This is the rim of the front wheel that a rubber track bends round. It is joined to a steel hub, whose bearing seats are bored afterwards.

The track's inner face must run at a radius of 89.4 from the wheel's axis. Two rows of guide lugs straddle the wheel, with 22 mm between them. Down the middle the track has windows 20 wide and 34 long at 60 pitch, so the wheel lands on the 26 mm bridges between them, about three at a time. The hub's barrel is 64 in diameter, with a collar of 70 to rest against.

- Load: up to 5.9 kN from track tension.
- Mud and stones get carried round and must be able to escape.
- The wheel should be light, since the whole machine has a mass limit.
- 300 a year, two per machine.

A flat disc is all this needs, so I laser it from 15 mm S235 plate and weld it to the hub. That thickness leaves 3.5 mm to the lugs on each side, and the pressure on three bridges is only 5,900 / (3 × 26 × 15) = 5 MPa.

The outside is 178.8 mm, straight from the running radius. The bore is 64.4 mm, which slips over the barrel and seats on the collar.

Eight 34 mm holes on a 118 mm circle let mud through and take off about 0.85 kg. Between neighbouring holes 11 mm of steel remains; if a single spoke took all 5.9 kN it would see 35 MPa. The holes start 7 mm outside the collar, which leaves room for the weld, and stop 13 mm short of the rim.

The part in CadQuery (millimetres):

```python
"""Idler disc."""

import math
import cadquery as cq

WHEEL_R = 89.4  # where the track's inner face runs
IDLER_T = 15
IDLER_HUB_D = 64


def polar(r, degrees):
    return r * math.cos(math.radians(degrees)), r * math.sin(math.radians(degrees))


def ring_of(pcd, count, first=0):
    return [polar(pcd / 2, first + 360 * k / count) for k in range(count)]


def make_idler_disc():
    return (
        cq.Workplane("XY")
        .circle(WHEEL_R)
        .circle((IDLER_HUB_D + 0.4) / 2)
        .pushPoints(ring_of(118, 8))
        .circle(34 / 2)
        .extrude(IDLER_T)
    )


result = make_idler_disc()
```
